Design the bar that joins the two pivot housings of a car's sway bar link. We need 50,000 a year, and other lengths will follow.

Take the bar's middle as datum. Each housing is a steel cylinder 28 mm across, its axis square to the bar and 65.5 mm from the datum. The plain wall you can join to reaches 4.9 mm to one side of the bar's axis and 5.6 mm to the other.

The load is 2.5 kN, push or pull. It acts between two points on the housings' axes, each 2 mm off the bar's axis, on opposite sides. Friction in a pivot can add 2 N m of bending at an end. Keep a margin of 1.5 against yielding and buckling. The bar sees road salt.

The load is nearly straight, so a plain round wire is enough, and a new length needs only a new cut. I use drawn C10C steel, which welds well, painted black after welding.

The critical place is the foot of the end collar, 48.7 mm from the middle, where the load lies 1.5 mm off the axis. At 8 mm diameter the stress there is 50 MPa direct, 74 MPa from the offset and 40 MPa from friction, 164 MPa in all. A margin of 1.5 needs a yield of 250 MPa. Drawn wire has about 300 MPa, but the steel softened by the weld must be tested. The bar is too short for Euler's formula, whose 24 kN would mean 480 MPa, well past yield. Johnson's formula, with 300 MPa yield, puts buckling near 13 kN, five times the load.

Resistance welding upsets spare length into a 9.8 mm collar at each end. It narrows to 9.2 mm at the housing, which fits within the 4.9 mm of plain wall on the tighter side. The ends finish as saddles on the 28 mm cylinders.

The part in OpenSCAD (millimetres):

```openscad
// Rod.

$fn = 96;

CENTRES = 131;
ROD_D = 8;
// the collar that each weld upsets from the rod's spare length
UPSET_D = 9.8;
UPSET_L = 2.8;
UPSET_LAND = 1.2;
// the weld's flash is a smooth saddle on the rod
FLASH_D = 9.2;
FLASH_L = 1;
BODY_D = 28;
EDGE = 0.3;
ROD_END = (CENTRES - BODY_D) / 2;

ROOT_R = 4;
CREST_R = 2;

root = [ROD_D / 2, ROD_END - UPSET_L];
crest = [UPSET_D / 2, ROD_END - UPSET_LAND];
slope = atan2(crest.x - root.x, crest.y - root.y);  // from the rod's axis

function arc(centre, r, from, to, steps = 12) = [
    for (i = [0 : steps])
        let (a = from + (to - from) * i / steps)
            centre + r * [cos(a), sin(a)]
];

module half() {
    polygon(concat(
        [[0, 0], [ROD_D / 2, 0]],
        arc(root + ROOT_R * [1, -tan(slope / 2)], ROOT_R, 180, 180 - slope),
        arc(crest + CREST_R * [-1, tan(slope / 2)], CREST_R, -slope, 0),
        [
            [UPSET_D / 2, ROD_END - EDGE],
            [FLASH_D / 2, ROD_END],
            [FLASH_D / 2, ROD_END + FLASH_L],
            [0, ROD_END + FLASH_L],
        ]
    ));
}

module body() {
    translate([0, 0, CENTRES / 2])
        rotate([90, 0, 0])
            cylinder(h = BODY_D, d = BODY_D, center = true, $fn = 192);
}

module rod() {
    difference() {
        rotate_extrude() {
            half();
            mirror([0, 1]) half();
        }
        body();
        mirror([0, 0, 1]) body();
    }
}

rod();
```
